The tip of a laser cladding lance sends four streams of metal powder into a 3 kW beam's focus, 35 mm below the face of its water-cooled holder. The holder is 16 mm across, with a 9.6 mm bore, 10.5 mm deep, for the tip; M3 threads lead into that bore at two places 90° apart, 5 mm up. Four steel tubes, 1.9 mm outside and 1.5 inside, bring the powder at 6.4 mm radius, every 90°, and stand 2 mm out of the face; they lie loose, and can rise 0.3 mm. The beam is under 2 mm wide, with shielding gas round it; the tip wears, and fitters must change it with a key, in 20 cells a year.

Heat has one way out, up into the cooled holder, so the tip is copper, with a broad shoulder and a 9.55 mm spigot that fits the bore closely.

The body is 18 mm long, which leaves 17 mm between tip and focus. The powder's lean follows: from 6.4 mm radius, 33 mm above the focus, it is atan(6.4/33) = 11°. Four 1.5 mm jets, as wide as the tubes' bores, leave the face 3.3 mm from the axis. The 4 mm beam bore keeps about 0.5 mm of copper to them.

Sockets 2 mm wide and 2 deep take the tubes' ends. They also set the tip's angle, so nothing needs aligning. The tubes give way upward, so they can't keep the shoulder off the holder. Two M3 set screws bear in a groove round the spigot, where their burrs can't jam it.

The tip is turned; sockets and jets are drilled in a jig, since they have to meet inside.

CAD program (CadQuery, mm):

```python
"""Lance nozzle. The copper tip, standing on its lower face at z = 0; the holder's face lies at z = 18. It plugs into the holder, and the powder tubes' ends clock it; two set screws hold it."""

import math
import cadquery as cq

NOZZLE_D = 16
TIP_SEAT = 9.6
TIP_BORE = 4
STAND_OFF, JET_ANGLE, JET_D, TIP_L, TIP_SPIGOT_L, TIP_SOCKET = 17, 11, 1.5, 18, 10, 2  # four jets meet the focus, which lies so far under the tip
POWDER_WAYS = (45, 135, 225, 315)
POWDER_W = 2
POWDER_R = 6.4


def polar(r, angle):
    return r * math.cos(math.radians(angle)), r * math.sin(math.radians(angle))


LINERS = [polar(POWDER_R, a) for a in POWDER_WAYS]


def jets(angles, lean, tip):
    """Where jets leave a nozzle's face at z = tip; each points at the focus under it."""
    lean = math.radians(lean)
    return [
        cq.Plane(
            origin=(*polar(STAND_OFF * math.tan(lean), a), tip),
            xDir=(*polar(1, a + 90), 0),
            normal=(*polar(-math.sin(lean), a), -math.cos(lean)),
        )
        for a in angles
    ]


def lance_nozzle_blank():
    spigot, top = TIP_SEAT - 0.05, TIP_L + TIP_SPIGOT_L
    groove, middle, wide = TIP_SEAT - 1, TIP_L + TIP_SPIGOT_L / 2, 3.1  # for the set screws
    profile = [
        (TIP_BORE, 0),
        (NOZZLE_D - 4, 0),
        (NOZZLE_D, 3),
        (NOZZLE_D, TIP_L),
        (spigot, TIP_L),
        (spigot, middle - wide / 2),
        (groove, middle - wide / 2),
        (groove, middle + wide / 2),
        (spigot, middle + wide / 2),
        (spigot, top - 0.4),
        (spigot - 0.8, top),
        (TIP_BORE, top),
    ]
    return (
        cq.Workplane("XZ")
        .polyline([(d / 2, z) for d, z in profile])
        .close()
        .revolve(360, (0, 0, 0), (0, 1, 0))
    )


sockets = (
    cq.Workplane("XY", origin=(0, 0, TIP_L))
    .pushPoints(LINERS)
    .circle(POWDER_W / 2)
    .extrude(-TIP_SOCKET)
)
result = lance_nozzle_blank().cut(sockets)

for plane in jets(POWDER_WAYS, JET_ANGLE, 0):
    jet = cq.Workplane(plane).workplane(offset=1).circle(JET_D / 2).extrude(-TIP_L)
    result = result.cut(jet)
```
